Air at 6 bar arrives by one 6 mm tube and must be shared among four valves, on the front of a flat plate inside a small robot. The inlet is an M5 elbow on the left side; the four outlets are straight M5 push-in fittings, 12 mm across, which point away from the plate and are tightened by a key through their middle. The plate is 5 mm thick and has two M3 threads for 20 mm screws: from the plate's vertical centre line and its mid-height, they lie at (-6, 20) and (6, 52). A neighbouring valve's elbow begins 11.7 mm to the right of the centre line. Two are needed a year.

A drilled bar is the simplest form at two a year: 6061-T6 flat bar, 25 by 15 mm, milled to 22 mm wide and faced to 78 mm long. Half its width is 11 mm, which leaves 0.7 to the neighbouring elbow.

One 5 mm gallery runs the whole length, drilled from both ends so that each drill goes only half way. The ends are tapped M6 and plugged.

The outlets stand 16 mm apart, so 12 mm fittings have 4 mm between them. The inlet enters the side 8 mm before the first outlet, clear of the end plug.

The two screws sit diagonally, one either side of the gallery, with 1.8 mm of wall between hole and gallery. They lie midway between outlets, and their heads clear the fittings by about 1 mm. At 15 mm thick, the block leaves 5 mm of each screw for the plate's thread.

The model, in FreeCAD:

```python
"""Manifold. Its back, z = 0, lies on the plate; x = 0 is the plate's centre line, and y = 0 lies 33 mm above the plate's mid-height."""

import FreeCAD as App
import Part
from FreeCAD import Vector

M5 = (5, 0.8)
M6 = (6, 1)
M3_CLEAR = 3.4
M5_CORE = 4.2
M6_CORE = 5
MANIFOLD_W = 22
MANIFOLD_L = 78
MANIFOLD_T = 15
MANIFOLD_PORTS, MANIFOLD_INLET = [-21 + 16 * k for k in range(4)], -29
MANIFOLD_SCREWS = [(-6, -13), (6, 19)]
GALLERY_Z, PLUG_THREAD, INLET_THREAD, OUTLET_THREAD = 7, 7, 5.5, 5.3


def tapped_hole(thread, length, core, depth, mouth, direction):
    """What drill and tap take out from the mouth along the direction."""
    tap = Part.makeCylinder(thread[0] / 2, length, mouth, direction)
    drill = Part.makeCylinder(core / 2, depth, mouth, direction)
    return tap.fuse(drill)


block = Part.makeBox(MANIFOLD_W, MANIFOLD_L, MANIFOLD_T, Vector(-MANIFOLD_W / 2, -MANIFOLD_L / 2, 0))

# The gallery runs from end to end, with a plug thread at each end
gallery = Part.makeCylinder(M6_CORE / 2, MANIFOLD_L, Vector(0, -MANIFOLD_L / 2, GALLERY_Z), Vector(0, 1, 0))
block = block.cut(gallery)
for j in (1, -1):
    plug = Part.makeCylinder(M6[0] / 2, PLUG_THREAD, Vector(0, j * MANIFOLD_L / 2, GALLERY_Z), Vector(0, -j, 0))
    block = block.cut(plug)

# The inlet and the outlets end inside the gallery
inlet = tapped_hole(M5, INLET_THREAD, M5_CORE, MANIFOLD_W / 2,
                    Vector(-MANIFOLD_W / 2, MANIFOLD_INLET, GALLERY_Z), Vector(1, 0, 0))
block = block.cut(inlet)
for y in MANIFOLD_PORTS:
    outlet = tapped_hole(M5, OUTLET_THREAD, M5_CORE, MANIFOLD_T - GALLERY_Z,
                         Vector(0, y, MANIFOLD_T), Vector(0, 0, -1))
    block = block.cut(outlet)

for x, y in MANIFOLD_SCREWS:
    block = block.cut(Part.makeCylinder(M3_CLEAR / 2, MANIFOLD_T, Vector(x, y, 0)))

result = block.removeSplitter()
Part.show(result)
```
